- Back, top and floor of a router's control box.
- Datum: middle of the back's outer face at its foot; x toward the door, z up.
- Two hangers behind: M6 threads at y ±265, z 36 and 404. The deck's underside is at z 454.
- Flat walls close the ends, with outer faces at y ±300. A door frame, 600 x 440, starts at x 198.
- M4 threads for devices (y; z): -215, -153, -91, -29; 114 and 256. 65; 119 and 251. 190; 56.5 and 263.5. -58.5 and 118.5; 50. -236 and 106; 350.
- Circuit board on four pressed standoffs with 4.2 shanks: y 125 and 265, z 290 and 380.
- Earth: M5 at y -150, z 284.
- M16 cable glands from below: x 175; y -230, -200, -170, 120, 150.
- Devices weigh about 9 kg. MDF dust and mist outside.
- 150 a year.

Dust and mist settle from above, so I want no seam along the top. One 2 mm DC01 blank, folded twice, makes top, back and floor. The only joints left are at the end walls and the frame, where the shell is welded.

It is 440 high, which leaves 14 mm under the deck, and 198 deep, so the frame closes it flush. The bends have 3 mm inside radius.

Two millimetres give an M4 thread fewer than three turns. The sixteen device points and the earth point are therefore holes for self-clinching nuts, 5.4 for M4 and 6.4 for M5. The devices can then be changed from the front, without reaching behind the box.

The four 6.6 mm holes for the hangers lie near the corners, where the folds stiffen the back. All glands are in the floor, so drips run away from them. The holes are 16.5 for M16. Powder coat follows the welding. Before it, the inner face is masked 15 mm across round the earth point, because the lug must sit on bare metal.

The part in FreeCAD (millimetres):

```python
"""Box shell."""

import FreeCAD as App
import Part
from FreeCAD import Vector
import math

BOTH = (-1, 1)
CLEARANCE = {3: 3.4, 4: 4.5, 5: 5.5, 6: 6.6, 8: 9, 10: 11}
CLINCH = {4: (5.4, 7.9, 2), 5: (6.4, 8.7, 2), 6: (8.7, 11, 4)}  # self-clinching nuts: hole, outside, height
X, Y, Z = Vector(1, 0, 0), Vector(0, 1, 0), Vector(0, 0, 1)


def spaced(count, pitch, middle=0):
    return [middle + (k - (count - 1) / 2) * pitch for k in range(count)]


# Places on the back are on its outer face, x = 0
HANGER_Y = 265
BOX_D = 200
BOX_W = 600
BOX_H = 440
BOX_T = 2
BOX_BOLTS = [Vector(0, s * HANGER_Y, z) for s in BOTH for z in (36, BOX_H - 36)]
DRIVER, INVERTER, MOTOR_SUPPLY, RESISTOR = (97, 53, 130), (150, 110, 120), (115, 50, 195), (30, 165, 40)  # depth, width, height
DRIVERS = [Vector(0, y, 185) for y in spaced(4, 62, -122)]
INVERTER_AT, MOTOR_SUPPLY_AT, RESISTOR_AT = Vector(0, 65, 185), Vector(0, 190, 160), Vector(0, 30, 50)
DIN_AT, DIN_L = Vector(0, -65, 350), 360
DRIVER_BOLTS = [at + Z * (s * (DRIVER[2] / 2 + 6)) for at in DRIVERS for s in BOTH]
INVERTER_BOLTS = [INVERTER_AT + Z * (s * (INVERTER[2] / 2 + 6)) for s in BOTH]
SUPPLY_BOLTS = [MOTOR_SUPPLY_AT + Z * (s * (MOTOR_SUPPLY[2] / 2 + 6)) for s in BOTH]
RESISTOR_BOLTS = [RESISTOR_AT + Y * (s * (RESISTOR[1] / 2 + 6)) for s in BOTH]
DIN_BOLTS = [DIN_AT + Y * (s * (DIN_L / 2 - 9)) for s in BOTH]
BACK_BOLTS = DRIVER_BOLTS + INVERTER_BOLTS + SUPPLY_BOLTS + RESISTOR_BOLTS + DIN_BOLTS
BOX_EARTH = [Vector(0, -150, 284)]  # an M5 screw of its own holds each earth lug on bare metal
STANDOFF_D, PCB_INSET = 4.2, 5
MOTION_PCB = (150, 100)
MOTION_PCB_AT = Vector(0, 195, 335)
GLAND_X, GLAND_Y = 175, {"earth": -230, "starter": -200, "mains": -170, "pendant": 120, "computer": 150}
GLAND_HOLE = 16.5
BOX_GLANDS = [Vector(GLAND_X, y, 0) for y in GLAND_Y.values()]


def standoffs(size, at):
    return [at + Vector(0, i * (size[0] / 2 - PCB_INSET), j * (size[1] / 2 - PCB_INSET)) for i in BOTH for j in BOTH]


def holes(points, d, axis):
    """Holes through a wall whose outer face holds the points, with the axis pointing inward."""
    return [Part.makeCylinder(d / 2, BOX_T + 2, p - axis, axis) for p in points]


def folded(depth, height, width, t):
    """A sheet folded to a channel, bent at an inside radius of one thickness and a half."""
    outer, inner = 2.5 * t, 1.5 * t

    def at(x, z):
        return Vector(x, -width / 2, z)

    def line(a, b):
        return Part.LineSegment(at(*a), at(*b)).toShape()

    def bend(z, side, r):
        k = r * math.sqrt(0.5)
        return Part.Arc(at(outer, z + side * r), at(outer - k, z + side * k), at(outer - r, z)).toShape()

    low, high = outer, height - outer
    section = Part.Wire([
        line((depth, height), (outer, height)),
        bend(high, 1, outer),
        line((0, high), (0, low)),
        bend(low, -1, outer),
        line((outer, 0), (depth, 0)),
        line((depth, 0), (depth, t)),
        line((depth, t), (outer, t)),
        bend(low, -1, inner),
        line((t, low), (t, high)),
        bend(high, 1, inner),
        line((outer, height - t), (depth, height - t)),
        line((depth, height - t), (depth, height)),
    ])
    return Part.Face(section).extrude(Vector(0, width, 0))


front = BOX_D - BOX_T
shell = folded(front, BOX_H, BOX_W, BOX_T)
cuts = holes(BOX_BOLTS, CLEARANCE[6], X)
cuts += holes(BOX_EARTH, CLINCH[5][0], X)
cuts += holes(BACK_BOLTS, CLINCH[4][0], X)
cuts += holes(standoffs(MOTION_PCB, MOTION_PCB_AT), STANDOFF_D, X)
cuts += holes(BOX_GLANDS, GLAND_HOLE, Z)

result = shell.cut(Part.makeCompound(cuts))
Part.show(result)
```
